- Holds the spare lead of a hand-held control on the front door of a machine.
- Lead: 8 mm in diameter, hung in four turns side by side, each roughly 200 mm across.
- Door: upright, 1.5 mm steel skin, which can take press-in M4 nuts. Its outer face is the datum.
- Operators hang up and take off the lead many times a day with one hand. It mustn't slip off when the door swings.
- Someone may lean on it or tug the lead: 50 N downward, at the outermost turn.
- No sharp corner may cut the lead's jacket.
- The quantity is 200 a year.

Four turns of 8 mm need 32 mm side by side. I bend a strip of 3 mm DC01, 22 mm wide, into a J: a 70 mm back on the door, a shelf reaching 48 mm out, and a 42 mm lip. Between back and lip there are 42 mm, so the turns lie loosely and a hand can drop them in. The lip stands 39 mm above the shelf and keeps them there when the door swings.

A 50 N pull near the lip, 45 mm from the back, gives 50 x 45 / (22 x 3² / 6) = 68 MPa, or 70 MPa with the edges rounded, well within mild steel. Both bends have a 2 mm inside radius.

Square edges and corners, as the laser leaves them, would miss one need: they can cut the jacket. A hanging turn is curved, so it bears on just the two edges of the shelf, and powder coating thins out on a sharp edge instead of rounding it. So the two corners of the lip and the two at the back's top get a 5 mm radius in the laser cut, and the blank's edges are rounded to 1 mm all round, on both faces, before bending and coating.

Two M4 screws hold the back, 14 and 34 mm below its top, so the hook can't turn. The lower one sits just behind the lip and needs an angled key. One laser cut, the rounding of the edges and two bends make the part.

The part in CadQuery (millimetres):

```python
"""Cable hook."""

import cadquery as cq

CLEAR = {4: 4.5}
BEND_R = 2

# The named sizes of the hook.
w = 22
t = 3
back = 70
out = 48
lip = 42
corner = 5
edge = 1
screws = (14, 34)


def strip_section():
    """The section of a strip whose outside follows the line and which bends to its left."""
    # z = 0 lies on the door and y points up.
    r = BEND_R + t
    return (
        cq.Workplane("YZ")
        .moveTo(0, 0)
        .lineTo(r - back, 0)
        .tangentArcPoint((-back, r), relative=False)
        .lineTo(-back, out - r)
        .tangentArcPoint((r - back, out), relative=False)
        .lineTo(lip - back, out)
        .lineTo(lip - back, out - t)
        .lineTo(r - back, out - t)
        .tangentArcPoint((t - back, out - r), relative=False)
        .lineTo(t - back, r)
        .tangentArcPoint((r - back, t), relative=False)
        .lineTo(0, t)
        .close()
    )


def make_cable_hook():
    """Its corners and edges are rounded in the flat blank, so that they can't cut the lead."""
    hook = strip_section().extrude(w / 2, both=True)
    # the short ones, at the strip's two ends
    hook = hook.edges("|Z").filter(lambda e: e.Length() < 2 * t).fillet(corner)
    # it runs on from the arcs along the straight edges
    hook = hook.edges("%CIRCLE").fillet(edge)
    holes = (
        cq.Workplane("XY")
        .pushPoints([(0, -y) for y in screws])
        .circle(CLEAR[4] / 2)
        .extrude(t)
    )
    return hook.cut(holes)


result = make_cable_hook()
```
